A short pedestal lifts the slewing joint of a roll manipulator off its column. Design the plate at its lower end.

- It lies on a flange 320 mm across with twelve M16 threads on a 270 mm circle, the first at 15 degrees, and two 10 mm dowels on that circle at 0 and 180 degrees, standing 15 mm proud. It must lift off.
- On top, concentric: a tube 194 mm outside with a 12.5 mm wall, joined for good, from outside only. An air tube and a cable pass inside.
- Higher up are three brakes. Two screws of each, at radius 117 mm and 14 degrees to either side of 90, 135 and 180 degrees, are driven from below on the bench, by a key up to 10 mm thick.
- Moment 11 kN m, reversed by slewing.
- The shop's vise opens 300 mm.
- Forty are needed a year.

The plate bends between the tube and its bolts, so that is where I size it. The worst bolt pulls 4 x 11,000 / (12 x 0.27) = 13.6 kN, 29 mm outside the toe of the tube's 9 mm weld. Each bolt has about 55 mm of plate there. At 19 mm thick that gives 117 MPa, reversed by slewing: acceptable in S355, but the spot to test for fatigue.

The blank is laser-cut, 304 mm across. Two flats, 296 apart and between bolts, let the vise hold it. Its bore of 169 mm continues the tube's.

Bolt holes are 17.5 mm. The dowel holes are 10.1 mm, so that the foot slides off dowels that stay below. Six 11 mm holes let the key through to the brake screws. The face and the holes are finished after welding, which would otherwise warp them. The rim's edges are broken.

The model, in FreeCAD:

```python
"""Pedestal foot."""

from math import atan2, cos, degrees, hypot, radians, sin, sqrt
import FreeCAD as App
import Part
from FreeCAD import Vector

T19 = 19.05
CLEAR = {5: 5.5, 6: 6.6, 8: 9, 10: 11, 12: 13.5, 16: 17.5, 20: 22}  # ISO 273 clearance holes
EDGE_BREAK = 0.4  # chamfer round the cut plates that a hand meets and that are too long to be tumbled
FLANGE_PCD = 270
FLANGE_BOLTS = 12
DOWEL_LOOSE = 10.1
FOOT_D = 304
PEDESTAL_D = 194
PEDESTAL_WALL = 12.5
FOOT_FLATS = 296  # between its bolts, for the vise in which it is faced
PEDESTAL_TURN = 180  # where its first brake ear points
PAD_R = 142  # from the axis to the brake pads
BRAKES = (0, -45, -90)  # angles of its calipers on the carrying plate
BRAKE_GRID = 56.5  # ISO 21287


def polar(r, angle):
    return r * cos(radians(angle)), r * sin(radians(angle))


def rotated(points, angle):
    return [polar(hypot(x, y), angle + degrees(atan2(y, x))) for x, y in points]


def circle(pcd, count, start=0.0):
    return [polar(pcd / 2, start + 360 * k / count) for k in range(count)]


def grid(dx, dy, at=(0, 0)):
    return [(at[0] + i * dx / 2, at[1] + j * dy / 2) for i in (-1, 1) for j in (-1, 1)]


FLANGE_HOLES, FLANGE_DOWELS = circle(FLANGE_PCD, FLANGE_BOLTS, 15), circle(FLANGE_PCD, 2)
BRAKE_HOLES = grid(BRAKE_GRID, BRAKE_GRID, (PAD_R, 0))


def holes(points, d):
    """Cutters for through holes along z."""
    return [Part.makeCylinder(d / 2, T19 + 2, Vector(x, y, -1)) for x, y in points]


def break_edges(plate):
    """Chamfers the outline of a flat plate that has no holes yet."""
    outline = [e for e in plate.Edges if abs(e.CenterOfMass.z - T19 / 2) > T19 / 4]
    return plate.makeChamfer(EDGE_BREAK, outline)


CENTRE = [(0, 0)]


def guide_holes():
    return [p for angle in BRAKES for p in rotated(BRAKE_HOLES, angle)]


def driver_ways(angle):
    """Under the two inner screws of each brake, on a carrying plate that is turned by this angle."""
    return rotated([p for p in guide_holes() if hypot(*p) < PAD_R], angle)


r, y = FOOT_D / 2, FOOT_FLATS / 2
x = sqrt(r**2 - y**2)
outline = Part.Wire([
    Part.Arc(Vector(x, -y, 0), Vector(r, 0, 0), Vector(x, y, 0)).toShape(),
    Part.LineSegment(Vector(x, y, 0), Vector(-x, y, 0)).toShape(),
    Part.Arc(Vector(-x, y, 0), Vector(-r, 0, 0), Vector(-x, -y, 0)).toShape(),
    Part.LineSegment(Vector(-x, -y, 0), Vector(x, -y, 0)).toShape(),
])
foot = break_edges(Part.Face(outline).extrude(Vector(0, 0, T19)))
foot = foot.cut(
    holes(CENTRE, PEDESTAL_D - 2 * PEDESTAL_WALL)
    + holes(FLANGE_HOLES, CLEAR[16])
    + holes(FLANGE_DOWELS, DOWEL_LOOSE)
    + holes(driver_ways(PEDESTAL_TURN), CLEAR[10])
)

result = foot
Part.show(result)
```
